This piece carries a robot's tool drive and bends with the wrist. The datum is where the bend axis and the tool axis cross at 90°.

- Bend reducer, on one side: output face 50 mm across, 33 mm out, with a 16 mm spigot pointing inward 5 mm, six M5 threads on 27 mm and a 4.2 mm clocking hole at radius 21.5 mm. Its fixed housing begins 41 mm out.
- Bearing trunnion, opposite: face 31 mm out, 37 mm pilot 6 mm long, 54 mm flange, six M3 screws on 47 mm.
- Tool reducer, ahead: face at 38 mm, 48 mm spigot 10 mm long, 79 mm flange, eight M4 screws on 71 mm.
- Two mitre gears, 25.4 mm across, mesh at the datum; their hubs reach 23 mm out, toward trunnion and tool reducer.
- Fork cheeks stand 42 mm out on both sides.
- A 4 mm zeroing pin enters from below, 30 mm ahead.

The peak torque is 54 N·m about the bend axis. Coolant and dust must stay out of the gears; both reducers and the trunnion are bedded in liquid sealant. 500 a year.

Two crossing bores join three round seats, so the body is a small A356 sand casting: a barrel of 70 mm about the bend axis, flaring forward to the tool reducer's 79 mm. Cores leave the gear room open, 30 mm wide along the tool axis, and machining then cuts only faces, seats and holes.

From the trunnion's side a 37 mm bore runs in to a wall 8 mm thick. Beyond that wall sits the bend reducer. Its six M5 screws go in through this bore; their heads reach 35.5 mm across and just pass. The wall's 16 mm reamed hole takes the reducer's spigot and lies in line with the trunnion's seat, so the bearings on both sides share one axis.

A 51 mm recess, 3 mm deep, receives the output, and the face around it stays 5 mm from the fixed housing. The tool reducer's 48 mm seat is 11 mm deep. The clocking pin's hole is reamed 4 mm, 6 mm deep, and a drilled hole of the same size below takes the zeroing pin.

CAD program (build123d, mm):

```python
"""Wrist body."""

import math
from functools import cache
from typing import NamedTuple
from build123d import *

UP, DOWN, NEAR, FAR, FRONT, REAR = (Vector(v) for v in ((0, 0, 1), (0, 0, -1), (0, -1, 0), (0, 1, 0), (1, 0, 0), (-1, 0, 0)))
STOCK = 2  # on cast faces that are machined
LEAD = 0.5  # lead-in chamfer of seats and spigots
PITCH = {3: 0.5, 4: 0.7, 5: 0.8, 6: 1, 8: 1.25, 10: 1.5, 12: 1.75, 14: 2}
CLEAR = {3: 3.4, 4: 4.5, 5: 5.5, 6: 6.6, 8: 9, 10: 11, 14: 15.5}
POINT = 0.3  # height of a drill's point, in diameters
GAUGE_PIN = 4


def level(z, x=0, y=0):
    return Plane(origin=(x, y, z), x_dir=FRONT, z_dir=UP)


def side(y, x=0, z=0):
    """A plane that faces the near side; its own x and y are x and z."""
    return Plane(origin=(x, y, z), x_dir=FRONT, z_dir=NEAR)


def station(x, y=0, z=0):
    """A plane that faces forward; its own x and y are y and z."""
    return Plane(origin=(x, y, z), x_dir=FAR, z_dir=FRONT)


def over(plane):
    """The same plane, turned over about its own x."""
    return Plane(origin=plane.origin, x_dir=plane.x_dir, z_dir=-plane.z_dir)


def polar(radius, angle):
    return radius * math.cos(math.radians(angle)), radius * math.sin(math.radians(angle))


def circle_of(diameter, count, start=0):
    return [polar(diameter / 2, start + 360 * k / count) for k in range(count)]


def outline(points, radius=0, inset=0):
    """A polygon with round corners; a point's third number is its own radius. inset moves all edges inward."""
    if sum(a[0] * b[1] - a[1] * b[0] for a, b in zip(points, [*points[1:], points[0]])) < 0:
        points = points[::-1]
    flat = [Vector(p[0], p[1]) for p in points]
    arcs = []
    for before, corner, after, given in zip(flat[-1:] + flat, flat, flat[1:] + flat[:1], points):
        a, b = (corner - before).normalized(), (after - corner).normalized()
        corner += UP.cross(a + b) * (inset / (1 + a.dot(b)))
        r = given[2] if len(given) > 2 else radius
        r = r and max(r - inset * math.copysign(1, a.cross(b).Z), min(r, 3))
        half = math.radians(a.get_angle(b)) / 2
        arcs.append((corner - a * r * math.tan(half), corner + (b - a).normalized() * r * (1 / math.cos(half) - 1), corner + b * r * math.tan(half)))
    edges = []
    for arc, following in zip(arcs, arcs[1:] + arcs[:1]):
        if arc[0] != arc[2]:
            edges.append(Edge.make_three_point_arc(*arc))
        edges.append(Edge.make_line(arc[2], following[0]))
    return Face(Wire(edges))


def half_section(*steps):
    """Half the section of a round piece about Z, from (diameter, z) pairs."""
    return Face(Wire.make_polygon([(d / 2, 0, z) for d, z in steps]))


def round_body(plane, *steps):
    return plane * Solid.revolve(half_section(*steps), 360, Axis.Z)


class Holes(NamedTuple):
    """Like holes whose mouths lie on a plane that faces out of the metal.
    kind: drill (through), blind, tap (blind thread), thread (through), ream, bore (flat floor), seat (a fitting bore with a lead-in)."""
    plane: Plane
    spots: list
    d: float
    depth: float
    kind: str = "drill"
    fine: float = 0

    @property
    def pitch(self):
        return self.fine or PITCH[self.d]

    @property
    def core(self):
        """Diameter and depth of the drill that goes first."""
        if self.kind in ("tap", "thread"):
            return round(self.d - self.pitch + 0.01, 1), self.depth + 3 * self.pitch
        return (self.d - (0.2 if self.d <= 13 else 0.5), self.depth + 1.5) if self.kind == "ream" else (self.d, self.depth)

    def places(self, above=0):
        return [self.plane.location * Pos(x, y, above) for x, y in self.spots]

    def threads(self):
        return [{"male": False, "d": self.d, "pitch": self.pitch, "from": p.position, "to": (p * Pos(0, 0, -self.depth)).position} for p in self.places()]


CENTRE = [(0, 0)]


def cut(*groups):
    """Takes holes out of the piece that is being built."""
    tools = []
    for holes in groups:
        d, depth, (core, drilled) = holes.d, holes.depth, holes.core
        mouth = [(d + 2 * LEAD, 0), (d, -LEAD)] if holes.kind == "seat" else [(d, 0)]
        floor = [(core, -depth), (core, -drilled), (0, -drilled - POINT * core)] if holes.kind in ("tap", "ream") else [(0, -depth - POINT * d * (holes.kind == "blind"))]
        tool = Solid.revolve(half_section((0, 0), *mouth, (d, -depth), *floor), 360, Axis.Z)
        tools += [place * tool for place in holes.places()]
    add(tools, mode=Mode.SUBTRACT)


class Wave(NamedTuple):
    flange: tuple  # diameter, from, to
    rear: tuple  # diameter, end
    front: tuple  # diameter, end
    out: tuple  # diameter, face
    shaft: tuple  # diameter, end
    pcd: float
    count: int
    screw: int
    out_pcd: float
    out_count: int
    out_screw: int
    size: int
    ratio: int
    rated: int
    peak: int
    grams: tuple  # housing, output, input

    @property
    def spots(self):
        return circle_of(self.pcd, self.count, 180 / self.count)

    @property
    def output(self):
        return circle_of(self.out_pcd, self.out_count, 180 / self.out_count)


J5_UNIT = Wave((76, -7, 0), (46, -11), (60, 19), (50, 27), (8, -32.5), 68, 12, 3, 27, 6, 5, 17, 100, 24, 54, (480, 330, 50))
J6_UNIT = Wave((79, 0, 8), (48, -10), (62, 31), (46, 35), (8, -28), 71, 8, 4, 36, 6, 4, 17, 50, 16, 34, (400, 280, 18))
J5_DOWEL = [polar(21.5, 180)]
J5_SPIGOT = (16, 5)
OUTPUT_PIN, OUTPUT_PIN_SEAT = (4, 10), 6  # pressed so deep into the piece that an output carries, on the bench: no press force passes a reducer
FAR_FLOOR = 60
J6_SEAT_X, BARREL_D, BODY_NEAR_Y, BODY_WALL_Y, BODY_BORE = 38, 70, -31, 25, 37
J6_PLANE = station(J6_SEAT_X)
J5_OUT_Y = FAR_FLOOR - J5_UNIT.out[1]
TRUNNION_FLANGE = (54, 6)
TRUNNION_SCREWS = circle_of(47, 6)
BODY_OUT_SEAT = Holes(over(side(J5_OUT_Y + 3)), CENTRE, J5_UNIT.out[0] + 1, 3, "bore")
BODY_PILOT = Holes(side(BODY_WALL_Y), CENTRE, J5_SPIGOT[0], J5_OUT_Y - BODY_WALL_Y, "ream")  # in line with the trunnion's seat
BODY_DOWEL = Holes(over(side(J5_OUT_Y)), J5_DOWEL, OUTPUT_PIN[0], OUTPUT_PIN_SEAT, "ream")
BODY_ZERO = Holes(over(level(-J6_UNIT.flange[0] / 2, J6_SEAT_X - 8)), CENTRE, GAUGE_PIN, 6, "blind")  # for the zeroing pin
BODY_OUT_FACE = Holes(over(side(J5_OUT_Y + 11)), CENTRE, J5_UNIT.out[0] + 8, 8, "bore")
BODY_OUT_HOLES = Holes(over(side(J5_OUT_Y)), J5_UNIT.output, CLEAR[5], J5_OUT_Y - BODY_WALL_Y)
BODY_NEAR_FACE = Holes(side(BODY_NEAR_Y - 10), CENTRE, TRUNNION_FLANGE[0] + 2, 10, "bore")
BODY_NEAR_SEAT = Holes(side(BODY_NEAR_Y), CENTRE, BODY_BORE, BODY_WALL_Y - BODY_NEAR_Y, "seat")
BODY_NEAR_SCREWS = Holes(side(BODY_NEAR_Y), TRUNNION_SCREWS, 3, 7, "tap")
J6_SEAT = Holes(J6_PLANE, CENTRE, J6_UNIT.rear[0], 1 - J6_UNIT.rear[1], "seat")
J6_CASE_SCREWS = Holes(J6_PLANE, J6_UNIT.spots, 4, 9.2, "tap")


@cache
def wrist_body_outer():
    flange = J6_UNIT.flange[0]
    with BuildPart() as body:
        barrel = [(0, -42), (27, -38), (BARREL_D / 2, -30, 5), (BARREL_D / 2, 26, 5), (27, 33), (0, 37)]
        revolve(side(0) * Rot(0, 0, 180) * (Plane.XZ * outline(barrel)), Axis.Y)
        add(round_body(station(0), (0, 4), (BARREL_D - 8, 4), (flange, 23), (flange, J6_SEAT_X + STOCK), (0, J6_SEAT_X + STOCK + 4)))
    return body.part


@cache
def wrist_body_core():
    with BuildPart() as core:
        add(round_body(side(0), (0, STOCK - BODY_WALL_Y), (BODY_BORE - 5, STOCK - BODY_WALL_Y), (BODY_BORE - 5, 56), (0, 58)))
        add(round_body(station(0), (0, 0), (30, 0), (30, 62), (0, 64)))
    return core.part


with BuildPart() as body:
    add(wrist_body_outer())
    add(wrist_body_core(), mode=Mode.SUBTRACT)
    split(bisect_by=J6_PLANE, keep=Keep.BOTTOM)
    cut(BODY_OUT_FACE, BODY_NEAR_FACE, J6_SEAT)
    cut(BODY_OUT_SEAT, BODY_NEAR_SEAT)
    cut(BODY_PILOT, BODY_DOWEL, BODY_ZERO, BODY_OUT_HOLES, BODY_NEAR_SCREWS, J6_CASE_SCREWS)

result = body.part
```
